- Under each foot of a 26 kg walking robot, a soft foam sole needs a firm, closed surface to stick to.
- Above: an aluminium foot, 154 × 250 mm, with its corners cut off by 12 mm each way. It is a grid of 24 pockets, 35 × 38.5 mm, between 2.5 mm ribs. They run through its whole thickness of 15 mm and are open on top too.
- Below: a flat foam sheet, 3 mm thick and 153 × 249 mm, which stays 0.5 mm inside the foot's outline all round.
- Load: 390 N when it lands on one foot; at worst all of it on the first row of pockets, 154 × 41 mm.
- Indoors on artificial turf. Fibres and dust must stay out of the pockets.
- Worn foam is peeled off and renewed. Weight at the foot matters.
- 24 a year.

Foam glued straight to the grid would hold only on 2.5 mm ribs and sink into the pockets. A flat sheet closes them from below and gives the foam its whole area.

It does not keep the pockets clean by itself: all 24 stay open on top, so fibres and dust would fall in and gather on the sheet. Before it is glued on, each pocket therefore gets a plug of light closed-cell foam, 15 mm high and cut 1 mm oversize, 36 × 39.5 mm, so that it grips. Its corners are rounded to 6 mm, to suit the pockets' own; the plugs at the foot's corners are trimmed to fit. All are pressed in flush underneath, so that the sheet still lies on the ribs. At 30 kg/m³ the plugs add about 15 g a foot. They are separate pieces, cut from 15 mm foam, so the model below is the sheet alone.

The worst pressure is 390 / (154 × 41) = 0.06 MPa. Across a 35 mm pocket held at its edges, a 1.5 mm sheet then sees about 12 MPa. ABS stands some 40 MPa, so I take 1.5 mm ABS, which is lighter than metal of the same thickness and bonds well.

It is laser cut with no holes. Adhesive holds it on both faces, and it should be an elastic one, since ABS and aluminium expand differently.

The outline follows the foot but stays 0.5 mm inside it all round, 153 × 249 mm. A sheet laid slightly askew then does not stand out, where turf would catch it and peel it off. The corners are rounded to 2 mm.

The model, in CadQuery:

```python
"""Sole plate. Separate foam plugs fill the foot's pockets above it."""

import cadquery as cq

FOOT_CELL = (37.5, 41)
FOOT_COLUMNS = 4
FOOT_ROWS = 6
FOOT_CORNER = 12
SOLE_PLATE = 1.5
FOOT_HALF = (FOOT_CELL[0] * FOOT_COLUMNS / 2 + 2, FOOT_CELL[1] * FOOT_ROWS / 2 + 2)

less = 0.5
x, y = FOOT_HALF[0] - less, FOOT_HALF[1] - less
cut = FOOT_CORNER - 0.6 * less
thick = SOLE_PLATE

sole = (
    cq.Workplane("XY")
    .rect(2 * x, 2 * y)
    .extrude(thick)
    .edges("|Z")
    .chamfer(cut)
    .edges("|Z")
    .fillet(2)
)

result = sole
```
